- Yearly need: 100, one in each robot.
- Job: holds the foot of a sheet-metal cabinet on a robot's plastic deck.
- Datum: the deck's top at the robot's centre line; y rearward.
- The inner face of the cabinet's back stands upright at y 264, and its lower edge is just above the deck. It can be drilled. Only its outside can be reached once it is on.
- Two M5 screws at x 95 and -95, y 235 hold the deck to metal spacers below, and can pass through this part.
- An opening in the deck ends at y 176. The cabinet is 330 mm wide inside.
- Somebody may push the cabinet's foot forward with 250 N.

An angle does this: one leg on the deck under the two M5 screws that are there anyway, the other flat against the cabinet's back. I cut it from 2 mm 5052 sheet, which folds well, 220 mm wide, with a single bend. The legs are 44 and 26 mm long.

The cabinet is closed when its screws go in, so nobody can hold a nut behind it. Two M4 self-clinching nuts are therefore pressed into 5.4 mm holes in the upright leg, at x ±60 and 16 mm above the deck.

A push of 250 N at that height bends the fold with 4 N m. Over 220 mm of 2 mm sheet that is about 27 MPa. The part is hidden, so it stays bare.

The part in build123d (millimetres):

```python
"""Cabinet cleat. z = 0 is the floor, 382.1 mm below the deck's top."""

import math
from typing import NamedTuple
from build123d import *

UP = (0, 0, 1)
FRONT = (0, -1, 0)
SIDES = (1, -1)
PITCH = {2: 0.4, 2.5: 0.45, 3: 0.5, 4: 0.7, 5: 0.8, 6: 1, 8: 1.25, 10: 1.5}  # ISO metric coarse
CLEAR = {2: 2.4, 2.5: 2.9, 3: 3.4, 4: 4.5, 5: 5.5, 6: 6.6, 8: 9, 10: 11}  # ISO 273 medium
SUNK_HEAD = 2.24  # ISO 10642 head, in screw diameters


class Drilling(NamedTuple):
    """A drilled hole. depth is that of the thread or of the full diameter."""

    at: tuple
    along: tuple
    d: float
    depth: float
    tap: bool = False
    blind: bool = False
    sink: float = 0
    ream: bool = False

    @property
    def drill_d(self):
        return self.d - PITCH[self.d] if self.tap else self.d - 0.2 if self.ream else self.d

    @property
    def drill_depth(self):
        return self.depth + (2 * PITCH[self.d] if self.tap else 0.6 if self.ream else 0)


def clearance(at, along, m, depth, sunk=False):
    return Drilling(tuple(at), tuple(along), CLEAR[m], depth, sink=SUNK_HEAD * m * sunk)


def spun(points, plane=Plane.XY):
    """The solid that (radius, height) points sweep about a plane's normal."""
    corners = [plane.from_local_coords((r, 0, z)) for r, z in points]
    return Solid.revolve(Face(Wire.make_polygon(corners)), 360, Axis(plane.origin, plane.z_dir))


def outline(corners):
    """A sketch through (x, y) or (x, y, fillet radius) corners."""
    area = sum(a[0] * b[1] - a[1] * b[0] for a, b in zip(corners, [*corners[1:], corners[0]]))
    with BuildSketch(mode=Mode.PRIVATE) as sketch:
        Polygon(*[c[:2] for c in corners][:: 1 if area > 0 else -1], align=None)
        for x, y, radius in (c for c in corners if len(c) > 2):
            fillet(sketch.vertices().sort_by_distance((x, y, 0))[0], radius)
    return sketch.sketch


def folded(path, thick):
    """The section of a bent sheet: one face runs through (x, y, radius) corners, and the metal lies to its left."""
    ways = [(Vector(b[:2]) - Vector(a[:2])).normalized() for a, b in zip(path, path[1:])]
    other = []
    for corner, before, after in zip(path, [ways[0], *ways], [*ways, ways[-1]]):
        point = Vector(corner[:2]) + Vector(UP).cross(before + after) * thick / (1 + before.dot(after))
        other.append((point.X, point.Y, *(r - math.copysign(thick, before.cross(after).Z) for r in corner[2:])))
    return outline([*path, *other[::-1]])


def pad(sketch, z0, z1, plane=Plane.XY, mode=Mode.ADD):
    """Extrudes a sketch between two heights above a plane."""
    extrude(plane.offset(z0) * sketch, z1 - z0, dir=plane.z_dir, mode=mode)


def drill(holes):
    tools = []
    for hole in holes:
        r, core = hole.d / 2, hole.drill_d / 2
        mouth = [(hole.sink / 2, 0.2), (hole.sink / 2, 0), (r, r - hole.sink / 2)] if hole.sink else [(r, 0.2)]
        floor = [(0, -hole.depth)]
        if hole.blind:
            pilot = [(core, -hole.depth), (core, -hole.drill_depth)] if core < r else []
            floor = [*pilot, (0, -hole.drill_depth - 0.6 * core)]
        tools.append(spun([(0, 0.2), *mouth, (r, -hole.depth), *floor], Plane(hole.at, z_dir=-Vector(hole.along))))
    add(tools, mode=Mode.SUBTRACT)


CLINCH_HOLE = 5.4  # for an M4 self-clinching nut
SHEET, PLATE = 2, 8
LOAD_Z = 311
LOAD_TOP = LOAD_Z + PLATE
SPACER_LONG, DECK_WALL = 60, 3.1  # the deck is formed from 4 mm sheet
DECK_Z = LOAD_TOP + SPACER_LONG + DECK_WALL
DECK_SCREWS = [(side * 95, y) for y in (-135, 235) for side in SIDES]
CLEAT_PATH = [(220, DECK_Z), (264, DECK_Z, 2 * SHEET), (264, DECK_Z + 26)]
CLEAT_SCREWS = [(side * 60, DECK_Z + 16) for side in SIDES]

with BuildPart() as cleat:
    pad(folded(CLEAT_PATH, SHEET), -110, 110, Plane.YZ)
    drill([*(clearance((x, y, DECK_Z), UP, 5, SHEET) for x, y in DECK_SCREWS[2:]), *(Drilling((x, CLEAT_PATH[1][0], z), FRONT, CLINCH_HOLE, SHEET) for x, z in CLEAT_SCREWS)])

result = cleat.part
```
